A motor inverter sits in the wall of a sealed box, with its heat sink outside in acid and caustic mist. Its flange needs a seal against the wall.

- The flange is 99 × 164 mm with corners of 4 mm radius.
- The opening in the wall is 76 × 141 mm, on the same centre.
- Four M4 screws pass through the flange into the wall, at ±44 mm across and ±46.7 mm along from that centre.
- The heat sink runs warm, at most 35 K above the hall.
- The closed gap between flange and wall is 1.6 mm.

Twelve are needed a year.

Warmth and caustic mist rule the choice of rubber, and EPDM stands both. The flange is stiff and its screws are close together, so a thin solid sheet seals well. It is 2 mm thick and closes to 1.6 mm, a squeeze of one fifth.

The frame uses all the width there is: 99 × 164 mm outside and 76 × 141 mm inside, so 11.5 mm of rubber on every side. The four 4.5 mm holes leave nearly 4 mm of rubber toward the opening and about 3 mm toward the outer edge. Larger holes would thin the seal where it is narrowest.

Laser cutting from sheet needs no die for twelve a year.

The model, in FreeCAD:

```python
"""Small sink gasket. Seals an inverter's flange on the box; it is drawn free, and the screws squeeze it by a fifth."""

import FreeCAD as App
import Part
from FreeCAD import Vector

SIDES = (-1, 1)
CORNERS = [(sx, sy) for sx in SIDES for sy in SIDES]
CLEAR = {3: 3.2, 4: 4.5, 5: 5.5, 6: 6.6, 8: 9, 10: 11, 12: 13.5, 14: 15.5, 16: 17.5}
INVERTER_H = 140
INVERTER_RIM = 12
INVERTERS = {"Travel inverter": (-215, 75), "Lift inverter": (215, 110)}  # y, width
SINK_GASKET_T = 2
INVERTER_SCREWS = {name: [(sx * (width + INVERTER_RIM + 1) / 2, sy * INVERTER_H / 3) for sx, sy in CORNERS] for name, (_, width) in INVERTERS.items()}
inverter = "Travel inverter"

width = INVERTERS[inverter][1]
bottom = -SINK_GASKET_T / 2


def centred_box(x, y):
    """A box of the gasket's thickness, centred on the origin."""
    return Part.makeBox(x, y, SINK_GASKET_T, Vector(-x / 2, -y / 2, bottom))


piece = centred_box(width + 2 * INVERTER_RIM, INVERTER_H + 2 * INVERTER_RIM)
piece = piece.makeFillet(4, [e for e in piece.Edges if e.BoundBox.ZLength > SINK_GASKET_T / 2])
opening = centred_box(width + 1, INVERTER_H + 1)
holes = [Part.makeCylinder(CLEAR[4] / 2, SINK_GASKET_T, Vector(x, y, bottom)) for x, y in INVERTER_SCREWS[inverter]]
piece = piece.cut([opening] + holes)

result = piece
Part.show(result)
```
